- Carries the name on the end of a pump's gear cover, where people pass.
- Datum: the middle of the cover's end face, x across, y up.
- Seat: a flat band 59 mm high across the whole end, 1.5 mm below the face. Its ends follow arcs of 102.4 mm radius about x = ±51 mm.
- An oil window's frame starts just below the band, at y = −31 mm.
- The wall behind the seat is 8.5 mm of aluminium with vacuum and oil behind it, and must not be pierced.
- Wiped with cloths; may not catch them or come loose with vibration.
- 800 a year.

A thin plate that fills the band looks deliberate, and its long edges lie sunk, out of a cloth's way. Only its two ends lie open, at the cover's outline, where the chamfer must ease a cloth over them. I take 0.8 mm aluminium, so its face lies 0.7 mm below the cover's. It is 58 mm high, 1 mm less than the band, and its ends are arcs of 102 mm radius that follow the cover's outline, 306 mm from tip to tip.

It is held by small drive pins in blind holes, since a through screw would open the vacuum wall. At this length two pins would let the middle drum, so there are six: at x = 0 and ±147 mm, 50.5 mm apart in height. The 2.5 mm holes give each 2 mm pin 0.25 mm all round for the drilling's errors. The pins' round heads are 1.2 mm high, so they stand 0.5 mm above the cover's face; they must be driven down tight on the plate, so that a cloth slides over them.

Laser cutting makes outline and holes without a tool, which suits 800 a year. The front edge is then chamfered 0.3 mm and the plate painted. Paint alone would leave it blank, so the name is then screen printed in white on the red paint, in a two-pack ink that is baked to stand wiping. Its artwork is scaled to fit 280 x 40 mm about the plate's middle, which lies between the two rows of pins and clear of their heads. It is printed before the plate is fitted, while no heads hold the screen off.

CAD program (build123d, mm):

```python
"""Nameplate. z = 0 is its back, on the seat 1.5 mm below the cover's end face; +z points out of the cover.
The name is screen printed on the painted front, within 280 x 40 about the middle."""

from build123d import *

CENTRES = 102
PITCH_R = CENTRES / 2
RIM_R = 140
GEAR_COVER_END_R = 102
NAMEPLATE_H = 58
NAMEPLATE_T = 0.8
NAMEPLATE_PINS = (147, 50.5)
NAMEPLATE_PIN = 2
NAMEPLATE_EDGE = 0.3
NAMEPLATE_HOLES = [Pos(x * NAMEPLATE_PINS[0], y * NAMEPLATE_PINS[1] / 2) for x in (-1, 0, 1) for y in (-1, 1)]


def rims(body, *places):
    """The outline of each flat face that lies in the plane of one of the places."""
    flats = body.faces().filter_by(GeomType.PLANE)
    return ShapeList(edge for plane in map(Plane, places) for face in flats.filter_by(plane) if plane.contains(face.center(), 0.001) for edge in face.outer_wire().edges())


with BuildPart() as plate:
    with BuildSketch():
        SlotCenterToCenter(CENTRES, 2 * GEAR_COVER_END_R)
        Rectangle(2 * (PITCH_R + RIM_R), NAMEPLATE_H, mode=Mode.INTERSECT)
        with Locations(*NAMEPLATE_HOLES):
            Circle(NAMEPLATE_PIN / 2 + 0.25, mode=Mode.SUBTRACT)
    extrude(amount=NAMEPLATE_T)
    chamfer(rims(plate, Pos(0, 0, NAMEPLATE_T)), NAMEPLATE_EDGE)

result = plate.part
```
